An 11 kg battery is lowered blind into a mobile robot from above. It needs a seat that guides it in and holds it through hard stops.

Datum: the battery's centre and the top of two support bars.
- Battery 180 mm lengthwise, 330 mm across, 130 mm high, on feet 4 mm high and 20 mm wide, centred 105 mm to each side
- Its ears, on both short sides, are 94 mm above the feet's soles, with M5 holes 100 mm apart, 191 mm from the centre
- Support bars run lengthwise, 75 mm to each side, with M5 threads 65 mm ahead of and behind the centre
- Room: 207 mm to each side; ahead, 100 mm at bar level and 119 mm higher up; behind, a frame rail crosses 102.5 mm from the centre, 139 mm above the bars
- The battery is changed from above, with no access below
- 200 a year, indoors

Laser-cut and bent S235, 2 mm thick, makes floor, walls and ear supports from one blank. The tray is zinc plated and screwed to the bars, with the button heads lying under the battery in the height of its feet.

The side walls stand 1 mm off the battery and end in lips level with its ears, 203 mm from the centre. Clinch nuts pressed into the lips take the ear screws, so nobody has to reach underneath.

Lengthwise, an 80 mm wide tab at each end does the same job as a full wall and leaves the corners open, so the blank folds without corner joints. The tabs are 45 mm high.

Walls and tabs flare out by 10 mm over their top 25 mm. The battery can therefore arrive about 10 mm off centre and still slide into place. The flared tabs end 103 mm from the centre, inside the room ahead. The rear one reaches about 0.5 mm under the frame rail, so the tray is lowered past the rail about 5 mm forward of its place, then moved back before it reaches the bars.

CAD program (CadQuery, mm):

```python
"""Battery tray. x lies across the robot, y lengthwise; the origin is under the battery's centre, on top of the support bars."""

import math

import cadquery as cq

SIDES = (-1, 1)
CLEARANCE = 25
PLATE_T = 4
FLOOR_Z = CLEARANCE + PLATE_T
SILL_H = 25
SILL_Y = 75
SILL_Z = FLOOR_Z + SILL_H
SHEET_T, SHEET_BEND = 2, 2
BATTERY = (180, 330, 130)
EAR_Z = 150
EAR_Y = 191
EAR_SCREWS = 100
TRAY_L, TRAY_EDGE, TRAY_SCREWS, TRAY_PLAY, TRAY_TAB_W, TRAY_TAB_H = 170, 203, 130, 1, 80, 45
FLARE, FLARE_H = 10, 25  # walls and end tabs lead the battery in
CLEAR = {3: 3.4, 4: 4.5, 5: 5.5, 6: 6.6, 8: 9}  # ISO 273, medium
CLINCH = {4: (5.4, 7.9), 5: (6.4, 8.7)}  # shank, body


def grid(pitch, at=(0, 0)):
    """The corners of a rectangle of holes, or its two ends if one pitch is 0."""
    return sorted({(at[0] + i * pitch[0] / 2, at[1] + k * pitch[1] / 2) for i in (-1, 1) for k in (-1, 1)})


TRAY_HOLES = grid((TRAY_SCREWS, 2 * SILL_Y))
EAR_HOLES = grid((EAR_SCREWS, 2 * EAR_Y))


def flared(size, height):
    """A wall of the tray beside the middle of a battery of this size."""
    x = (size + SHEET_T) / 2 + TRAY_PLAY
    return [(x, SHEET_T / 2), (x, height - FLARE_H), (x + FLARE, height)]


TRAY_WALL = [*flared(BATTERY[1], EAR_Z - SILL_Z - SHEET_T / 2), (TRAY_EDGE, EAR_Z - SILL_Z - SHEET_T / 2)]
TRAY_LINE = [(-x, z) for x, z in reversed(TRAY_WALL)] + TRAY_WALL
TRAY_TAB_LINE = [(TRAY_L / 2, SHEET_T / 2), *flared(BATTERY[0], TRAY_TAB_H)]  # in y and z


def bent(points, t, r, plane="XZ"):
    """The section of a sheet of thickness t whose middle follows points, bent to the inside radius r."""
    line = [cq.Vector(x, y) for x, y in points]
    section = cq.Workplane(plane)
    # up the left side of the line, then back along the other
    for side in (line, line[::-1]):
        dirs = [(b - a).normalized() for a, b in zip(side, side[1:])]
        offsets = [cq.Vector(-d.y, d.x) * (t / 2) for d in dirs]
        start, end = side[0] + offsets[0], side[-1] + offsets[-1]
        section = section.moveTo(start.x, start.y) if side is line else section.lineTo(start.x, start.y)
        for i, corner in enumerate(side[1:-1]):
            setback = (r + t / 2) * math.tan(dirs[i].getAngle(dirs[i + 1]) / 2)
            a = corner - dirs[i] * setback + offsets[i]
            b = corner + dirs[i + 1] * setback + offsets[i + 1]
            section = section.lineTo(a.x, a.y).tangentArcPoint((b.x, b.y), relative=False)
        section = section.lineTo(end.x, end.y)
    return section.close()


tray = bent(TRAY_LINE, SHEET_T, SHEET_BEND).extrude(TRAY_L / 2, both=True)
for s in SIDES:
    tab = bent([(s * y, z) for y, z in TRAY_TAB_LINE], SHEET_T, SHEET_BEND, "YZ")
    tray = tray.union(tab.extrude(TRAY_TAB_W / 2, both=True))

tray = (
    tray.faces(">Z")
    .workplane(origin=(0, 0, 0))
    .pushPoints([(y, x) for x, y in TRAY_HOLES])
    .hole(CLEAR[5])
    .pushPoints([(y, x) for x, y in EAR_HOLES])
    .hole(CLINCH[5][0])
)

result = tray
```
